At the rear of a servo motor's shaft, an angle sensor reads a small magnet. This part carries the magnet and also holds the rear bearing on the shaft. Heights are from the rear face of the bearing's inner ring, positive away from the motor.

- Bearing inner ring: steel, 12 mm bore, 17.1 mm outside.
- Shaft end at -0.3. It has a 60° centre 7 mm wide, then a 5.3 mm bore to -3.3, then an M5 thread to -13.3.
- Magnet: 8 mm across, 2.5 mm thick, magnetised across its diameter and glued in. Its outer face is at +7 and centred on the shaft.
- The steel must not draw off the magnet's field.
- A fixed part with a 19 mm hole surrounds it.
- Axial force on the joint: 90 N running, 330 N in a dropped parcel.
- 6000 rpm, about 90 °C.
- Quantity: 50,000 a year.

One piece can do both jobs if it screws into the shaft and bears on the ring. It must not carry flux, so it is free-cutting brass C360, turned from 14 mm hexagon bar. The hexagon serves as the spanner grip and measures 16.2 mm across its corners, which runs clear in the 19 mm hole.

A thread alone centres poorly. A 5.25 mm pilot below the collar therefore enters the shaft's 5.3 mm bore. The M5 thread starts after a relief 4 mm in diameter, which is the weakest section: 330 N over 12.6 mm² is 26 MPa, before tightening.

The collar is turned to 13.8 mm. It lands on the bearing ring and not on the shaft, which ends 0.3 mm lower, so tightening clamps the bearing. Thread locker on the stud keeps the holder from turning in the shaft, which would shift the measured angle.

The magnet lies in an 8.05 mm pocket, flush with the end face and with a chamfer at the mouth for glue. Its back is 4.5 mm from the steel ring, with brass between.

The part in build123d (millimetres):

```python
"""Magnet holder. A hexagon with an M5 stud: it centres in the shaft's end, and its collar clamps the rear bearing's inner ring.

The rear face of that ring, from which the brief gives heights, lies at Z = 76 here; Z runs away from the motor.
"""

from build123d import *

LEAD_IN = 0.5
CENTRE_NECK = 5.3
REAR_BEARING, REAR_BEARING_Z = (12, 28, 8), 68
HOLDER_PLAY = 0.05
GLUE_PLAY = 0.05
HOLDER_AF, HOLDER_Z, HOLDER_COLLAR, HOLDER_END, SENSE_MAGNET = 14, REAR_BEARING_Z + REAR_BEARING[2], 1, 83, (8, 2.5)
STUD_L, STUD_PILOT_L, STUD_RELIEF = 10.5, 2.8, (4, 1.6)


def turned(points):
    """A body of revolution about Z, from its (radius, z) corners."""
    with BuildPart() as body:
        with BuildSketch(Plane.XZ):
            Polygon(*points, align=None)
        revolve(axis=Axis.Z)
    return body.part


pilot, relief, pocket = (CENTRE_NECK - HOLDER_PLAY) / 2, STUD_RELIEF[0] / 2, (SENSE_MAGNET[0] + GLUE_PLAY) / 2
tip, neck, floor = HOLDER_Z - STUD_L, HOLDER_Z - STUD_PILOT_L, HOLDER_END - SENSE_MAGNET[1]
with BuildPart() as holder:
    with BuildSketch(Plane.XY.offset(HOLDER_END)):
        RegularPolygon(HOLDER_AF / 2, 6, major_radius=False)
    extrude(amount=HOLDER_Z + HOLDER_COLLAR - HOLDER_END)
    add(turned([(0, tip), (2.5 - LEAD_IN, tip), (2.5, tip + LEAD_IN), (2.5, neck - STUD_RELIEF[1]), (relief, neck - STUD_RELIEF[1]), (relief, neck), (pilot, neck), (pilot, HOLDER_Z),
                (HOLDER_AF / 2 - 0.1, HOLDER_Z), (HOLDER_AF / 2 - 0.1, floor), (0, floor)]))
    add(turned([(0, floor), (pocket, floor), (pocket, HOLDER_END - 0.3), (pocket + 0.3, HOLDER_END), (0, HOLDER_END)]), mode=Mode.SUBTRACT)

result = holder.part
```
